- Closes the battery bay in the underside of a floor robot and carries the 540 g battery. Owners open it to change the battery.
- Datum: centre of the bay, z = 0 on the belly, z up. The belly is 15 mm above the floor.
- Recess in the chassis: 100.4 x 75.4 mm, corners 3.2 mm, 2 mm deep. At each end in x, a round-ended tab 9.4 mm wide runs out to x = ±59.7.
- The bay's opening inside the recess is 96 x 71 mm.
- Pilot holes for 2.6 mm screws with 4.9 mm heads at x = ±55, y = 0.
- Two foam strips, 8 x 50 mm, rest on the inner face at x = ±26 and press on the battery.
- Door and screw heads may stand up to 2.5 mm below the belly. Sills and rug edges rub along it.
- Load: 5.3 N of battery weight, through the strips.
- 200,000 a year.

The door is a flat moulding that carries little load but is opened by owners, so tough ABS suits it. At 200,000 a year it is injection moulded, gated at one edge.

Its outline is the recess less 0.2 mm all round, so it drops in by hand and laps the bay's edge by 2 mm.

It is 3 mm thick: 2 mm fill the recess and 1 mm stands below the belly. That extra millimetre holds a 5.6 mm counterbore round each screw head, with the full 2 mm left under the head. As a 75 mm wide beam between screws 110 mm apart, with 2.65 N at each strip, it sags about 0.3 mm.

The lower edge has a 0.8 mm chamfer, so that a rug or sill slides past it. The screw heads still stand about 1 mm below the door.

CAD program (CadQuery, mm):

```python
"""Battery door. z = 0 is the belly, but the origin is the robot's centre: the bay's centre lies at y = PACK_Y."""

import cadquery as cq

WALL = 2
CLEAR = 2.9
BOSS = 5.6
PACK_Y = -66
BAY_SIZE = (96, 71)
DOOR_SCREW_X = 55
DOOR_T = 3

DOOR_SCREWS = [(DOOR_SCREW_X, 0), (-DOOR_SCREW_X, 0)]

base = cq.Workplane("XY", origin=(0, PACK_Y, WALL - DOOR_T))
ears = base.slot2D(2 * DOOR_SCREW_X + 9, 9).extrude(DOOR_T)

door = (
    base.rect(BAY_SIZE[0] + 2 * WALL, BAY_SIZE[1] + 2 * WALL)
    .extrude(DOOR_T)
    .edges("|Z")
    .fillet(3)
    .union(ears)
    .faces("<Z")
    .edges()
    .chamfer(0.8)
    .faces("<Z")
    .workplane(origin=(0, PACK_Y, WALL - DOOR_T))
    .pushPoints(DOOR_SCREWS)
    .cboreHole(CLEAR, BOSS, DOOR_T - WALL)
)

result = door
```
